Design the crank that turns a gearmotor's rotation into the stride of a walking toy. Each robot has two, so 60 a year.

Measure outward from the gearbox's middle plane, and radially from the shaft axis. The plastic shaft is 5.4 mm in diameter with two flats 3.6 mm apart, and ends at 18.4 mm. The gearbox side is at 9.4 mm. One side has a stud, 4 mm across, centred 11 mm from the axis and reaching out to 11.4 mm. The frame's side is at 12.2 mm and comes within about 12 mm of the axis.

An arm turns on the crank at a radius of 9.5 mm, in line with the flats. Its eye has a 6.3 mm bore and lies between 25.1 and 29.5 mm. A retaining ring, 3.8 mm thick and made for a 5.25 mm end, follows it. The arm also turns on a rocker's pin, 32 mm from the crank's, where another such ring keeps it from moving outward.

Stall torque is 0.039 N m. Pupils fit the crank by hand, without tools.

The crank must reach past the stud and the frame before it can swing out. A round hub, 13.2 mm in diameter, therefore starts at 10 mm, and the web only at 14.8 mm. That clears the frame by 2.6 mm.

I print it solid in PLA on its hub, so that the socket and pin come out round. The web's underside is then 4.8 mm above the bed and reaches 9.5 mm past the hub, so it needs support. The pin then stands across the layers, but the motor's push at stall is only 0.039 N m / 9.5 mm = 4.1 N. At a lever of 2.3 mm on a 6.1 mm journal, that is 0.4 MPa.

The socket has 0.3 mm of clearance and bottoms on the shaft's end. Two rings of six crush ribs take up the print's scatter: four in each ring bear on the flats and carry the torque, and two centre the shaft.

The journal is 4.6 mm long for the 4.4 mm eye. Its step down to 5.25 mm stops the ring, so that the eye keeps its play.

CAD program (build123d, mm):

```python
"""Crank. Hub on the z axis, its inner face at z = 0; the pin lies toward +y."""

from build123d import *

CRANK_R = 9.5
PIN_D = 5.25                # the pins' ends, which take the locks
RUN_BORE, RUN_PLAY = 6.3, 0.2
JOURNAL_D = RUN_BORE - RUN_PLAY                                        # inside the eye; its step stops the lock
END_PLAY = 0.1              # at each face of an eye: an arm can cock by 1 degree
BEVEL = 0.5
LEAD_IN = 0.3
LAYER = 0.2
SCAR_FLAT = 0.5             # under a pin that is printed lying, so that the mark of its support stays out of the fit
CRUSH, GRIP_W, GRIP_H, GRIP_RAMP = 0.05, 0.4, 0.3, 0.8                 # a rib's overlap, crest, height and lead-in
HUB_PLAY, HUB_GRIP, HUB_GRIP_PITCH = 0.3, 1, 2.6
CRANK_X = 10
CRANK_WEB_X = 14.8
ARM_X = 27.3                # middle of the arm
ARM_T = 4.4
PIN_END_X = 36
ARM_IN_X, ARM_OUT_X = ARM_X - ARM_T / 2, ARM_X + ARM_T / 2
SHOULDER_X = ARM_IN_X - END_PLAY
ARM_LOCK_X = ARM_OUT_X + END_PLAY
CRANK_D = 13.2
SHAFT_D, SHAFT_FLATS, SHAFT_L = 5.4, 3.6, 36.8
LOW = (Align.CENTER, Align.CENTER, Align.MIN)


def level(z):
    return Plane.XY.offset(z)


def turned(profile):
    """A solid of revolution about z through (radius, z) corners."""
    with BuildPart() as part:
        with BuildSketch(Plane.XZ):
            Polygon(*profile, align=None)
        revolve(axis=Axis.Z)
    return part.part


def crush_rib(d, land, way, ramp=GRIP_RAMP):
    """A rib on +x, with sloping flanks and a ramp at each end, that grips a diameter d about z.
    Way 1 stands out of a peg, -1 into a bore"""
    crest = d / 2 + way * CRUSH
    root, half = crest - way * GRIP_H, GRIP_W / 2 + GRIP_H
    with BuildPart() as rib:
        add(turned([(root, -land / 2 - ramp), (crest, -land / 2), (crest, land / 2), (root, land / 2 + ramp)]))
        with BuildSketch():
            Polygon((crest + way * GRIP_W / 2, 0), (root, way * half), (root, -way * half), align=None)
        extrude(amount=land + ramp, both=True, mode=Mode.INTERSECT)
    return rib.part


def scar_flat(d, start, end):
    """What a lying pin along z loses on its underside, which is +x."""
    return Solid.make_box(d, 2 * d, end - start, Plane((d / 2 - SCAR_FLAT, -d, start)))


def pin(length, journal, lying=False):
    """A pivot pin: the journal in its link's eye, a shoulder that sets the end play, and the bevelled end for the lock.
    Printed lying, it has a flat below, and its journal leaves room for the layers' steps."""
    r, d = PIN_D / 2, JOURNAL_D - LAYER / 2 if lying else JOURNAL_D
    with BuildPart() as pivot:
        add(turned([(0, 0), (d / 2, 0), (d / 2, journal), (r, journal), (r, length - BEVEL), (r - BEVEL, length), (0, length)]))
        if lying:
            add([scar_flat(d, 0, journal), scar_flat(PIN_D, journal, length)], mode=Mode.SUBTRACT)
    return pivot.part


def flatted(d, flats):
    """A circle with two flats square to the sketch's x."""
    with BuildSketch() as section:
        Circle(d / 2)
        Rectangle(flats, d, mode=Mode.INTERSECT)
    return section.sketch


web, face, depth = CRANK_WEB_X - CRANK_X, SHOULDER_X - CRANK_X, SHAFT_L / 2 - CRANK_X
with BuildPart() as crank:
    Cylinder(CRANK_D / 2, face, align=LOW)
    with BuildSketch(level(web)):
        with Locations((0, CRANK_R / 2)):
            SlotCenterToCenter(CRANK_R, CRANK_D, rotation=90)
    extrude(amount=face - web)
    with Locations((0, CRANK_R, face)):
        add(pin(PIN_END_X - SHOULDER_X, ARM_LOCK_X - SHOULDER_X))

    # Socket for the TT gearmotor's shaft, 5.4 with 3.6 across the flats. It bottoms on the shaft's end,
    # and the arm, locked on the rocker's pin, keeps it there
    d, flats = SHAFT_D + HUB_PLAY, SHAFT_FLATS + HUB_PLAY
    extrude(flatted(d, flats), depth, mode=Mode.SUBTRACT)
    loft([flatted(d + 2 * LEAD_IN, flats + 2 * LEAD_IN), level(LEAD_IN) * flatted(d, flats)], mode=Mode.SUBTRACT)

    # Crush ribs at the mouth and at the floor: two on each flat carry the torque, one on each round centres it
    rib, inset = crush_rib(SHAFT_D, HUB_GRIP, -1), HUB_GRIP / 2 + GRIP_RAMP + LEAD_IN
    with Locations((0, 0, LEAD_IN + inset), (0, 0, depth - inset)):
        with PolarLocations((SHAFT_FLATS - SHAFT_D) / 2, 2), GridLocations(0, HUB_GRIP_PITCH, 1, 2):
            add(rib)
        with PolarLocations(0, 2, 90):
            add(rib)

result = crank.part
```
